A toy's battery well holds AA cells side by side, and this part joins two neighbours in series at one end. 400,000 are needed a year.

Datum: the end wall, midway between the two cell axes, which are 14.7 mm apart.

- At -7.35 mm it meets a cell's flat minus pole, nominally 2.85 mm off the wall. It must press with at least 1 N on the shortest cell and take up about 1 mm of cell length.
- At +7.35 mm it meets a plus pole's pip, 2.05 mm off the wall, between plastic shoulders 6.2 mm apart. This face must not give.
- The well's floor is 7.2 mm below the axes, and the part goes in from above.
- Plastic guides overhang the wall with a gap of 1.0 mm at the floor, which the draft widens to 1.25 mm at their top. They cover everything beyond 12.4 mm on both sides and end 4.4 mm above the axes. Side walls stand at 14.1 mm or more.
- It carries 1.5 A and must stay in when cells are changed.

One pole needs a spring and the other a firm face, so a single folded strip does both. It is 0.2 mm spring steel, blanked, folded and nickel-plated for contact.

The plate is 27.8 mm wide, which fits between the side walls, and reaches from the floor to the cell axes. At the minus pole a leaf 6 mm wide folds back over an inside radius of 0.8 mm and runs 8.5 mm down. The model shows it free. Folded only to the height of a nominal cell's pole, 2.8 mm above the plate's back, it would not press on that cell, and would miss a shorter one. So the fold is 16 degrees more open, and the free leaf's tip stands 5.1 mm high, about 2.3 mm further out. I estimate 1.5 to 3.7 N over the range of cells, still to be tested. At 3.7 N, which acts 9.4 mm below the top of the bend, the bend sees up to 3.7 x 9.4 / 0.04 = 870 N/mm², hence hardened spring steel.

At the plus pole a finger 4.5 mm wide passes between the shoulders. It folds flat, and its end turns back to the plate as a prop, so the face can't yield.

A barb at each edge stands about 1.4 mm high in the gap, which is 1.2 mm at the barb's tip. It presses the plate to the wall and bites against the way out.

The model, in CadQuery:

```python
"""Bridge contact, with its leaf free, as it is made.

Origin: behind the plate, midway between the cells' axes; x runs along the end wall, y up out of the well, z away from the wall.
"""

import math
import cadquery as cq

CELL_D, CELL_LONG, CELL_PITCH = 14.3, 50.3, 14.7  # IEC LR6 (AA)
PLUS_X = 25.55
STRIP_THICK, STRIP_R, PLATE_GAP, BARB_WIDE = 0.2, 0.8, 1.6, 1.6
LEAF_LONG, LEAF_FREE = 8.5, 16  # free, the leaf stands so many degrees further out than a nominal cell holds it
MINUS_X = CELL_LONG - PLUS_X
FOLD_Y = CELL_D / 2 - STRIP_R - STRIP_THICK
LEAF_RISE = math.degrees(math.asin((PLUS_X - MINUS_X) / LEAF_LONG))
LEAF = (6, FOLD_Y, [(180 - LEAF_RISE - LEAF_FREE, LEAF_LONG), (25, 1.2)])  # the spring at a minus pole
ANVIL = (4.5, FOLD_Y, [(180, 9), (70, 1.1)])  # the face for a plus pole, propped on the plate
BARB = (BARB_WIDE, 0.3, [(20, 3.5)])  # slides in behind a guide, presses the plate onto the wall, and still bites 0.2 against the way out


def chord(radius, turn, direction):
    """The step from end to end of an arc."""
    length = 2 * radius * math.sin(math.radians(turn / 2))
    return length * math.cos(math.radians(direction)), length * math.sin(math.radians(direction))


def finger(x, width, root, bends):
    """A bent strip that grows out of the plate; each bend is (turn, straight)."""
    profile = cq.Workplane("YZ", origin=(x, 0, 0)).moveTo(-1, 0).lineTo(root, 0)
    heading = 0
    # out along the outside of the bends
    for turn, straight in bends:
        profile = profile.tangentArcPoint(chord(STRIP_R + STRIP_THICK, turn, heading + turn / 2))
        heading += turn
        profile = profile.polarLine(straight, heading)
    profile = profile.polarLine(STRIP_THICK, heading + 90)
    # and back along the inside
    for turn, straight in reversed(bends):
        profile = profile.polarLine(straight, heading + 180)
        profile = profile.tangentArcPoint(chord(STRIP_R, turn, heading + 180 - turn / 2))
        heading -= turn
    return profile.lineTo(-1, STRIP_THICK).close().extrude(width / 2, both=True)


wide = 2 * CELL_PITCH - PLATE_GAP
foot = -CELL_D / 2

plate = (
    cq.Workplane("XY", origin=(0, foot, 0))
    .box(wide, -foot, STRIP_THICK, centered=(True, False, False))
    .edges("|Z and <Y")
    .fillet(0.5)
)

result = (
    plate
    .union(finger(-CELL_PITCH / 2, *LEAF))
    .union(finger(CELL_PITCH / 2, *ANVIL))
    .union(finger((wide - BARB_WIDE) / 2, *BARB))
    .union(finger(-(wide - BARB_WIDE) / 2, *BARB))
)
```
